Between the finger roots of a prosthetic hand the metal knuckle bar lies bare. I want it cushioned there, so that a glove drawn over the back of the hand doesn't chafe on its rear upper edge.

The bar is about 6 mm thick with a flat back. Take the wrist's axis as x = 0 and the bar's upper edge as z = 0. That edge is straight from x = -35 to 13.5 mm, then falls at 28 degrees toward the little finger. The hinge bodies of the fingers leave three gaps along it: x = -26.6 to -17.1, -7.1 to 5.7, and 15.8 to 28.5 mm on the slope. Other finger parts above the edge may press lightly into the cushion.

The roots of the middle and ring fingers end flush with the bar's back. Above the edge the middle finger's hinge begins at z = 0.56 mm; the ring finger's stands 3 degrees aslant, and its lower corner is at z = 0.33 mm. Right behind the bar stands a rib of the palm, 5 mm thick. Its top is at z = -6.4 mm and runs from x = -27 to 17.9 mm, where a corner rounded with 3.1 mm leads steeply down.

No load but touch; sweat, -5 to 40 °C in use and -10 to 50 °C when put away. 20 hands a year, one each.

Three loose cushions would each have to be placed and would peel off one by one. I join them on a strip, so one piece is glued on in one go. Silicone is soft, bears sweat and gives way where a finger part touches it. It is press-moulded.

The strip is 1.5 mm thick and lies on the bar's flat back, across the finger roots. Its upper edge is at z = 0.3 mm, under the hinges of the middle and ring fingers, and it bends down with the bar toward the little finger. If the lower edge of its sloping stretch lay 1 mm lower, it would run 0.2 mm into the rounded corner of the palm's rib, which could lift it as the bar slides into the palm. Where it lies, it has 0.7 mm of room square to the slope, enough for the mould's tolerance and for gluing by hand.

Each cushion is a half-round of 4.4 mm radius that rolls from the strip over the rear 4.4 mm of the bar's edge. They are 9.2, 12.4 and 11.4 mm long, the third tilted by 28 degrees to follow the slope, and all fit between the hinge bodies. Their ends are rounded with 3.6 mm, so that no thin corner is left to tear.

The model, in OpenSCAD:

```openscad
// Knuckle pad. Three cushions between the finger roots, on a strip that is bonded behind the knuckle bar.
//
// Here the bar's upper edge lies at z = 92.4 and its back at y = -6; the back of the hand is toward +y.

$fn = 96;

PARTING = -6;
PADS = [[-21.8, 92.4, 0, 4.6], [-0.7, 92.4, 0, 6.2], [21.6, 88.08, 28.09, 5.7]];  // x, z, slope, half length
PAD_H = 4.4;
PAD_ROUND = 3.6;
PAD_STRIP = 1.5;

strip = [[-26.5, 92.7], [-26.5, 88], [14.3, 88], [24.8, 82.4], [26.4, 85.8], [13.5, 92.7]];  // its slope passes 0.7 clear of the rib's corner

// Half a round cushion along x, on the z = 0 plane, with its ends rounded.
module cushion(half) {
    rotate([90, 0, 90])
        rotate_extrude(angle = 180)
            intersection() {
                offset(r = PAD_ROUND)
                    square([2 * (PAD_H - PAD_ROUND), 2 * (half - PAD_ROUND)], center = true);
                translate([0, -half - 1])
                    square([PAD_H + 1, 2 * half + 2]);
            }
}

union() {
    translate([0, PARTING + PAD_STRIP, 0])
        rotate([90, 0, 0])
            linear_extrude(PAD_STRIP)
                polygon(strip);

    for (p = PADS)
        translate([p[0], PARTING, p[1]])
            rotate([0, p[2], 0])
                cushion(p[3]);
}
```
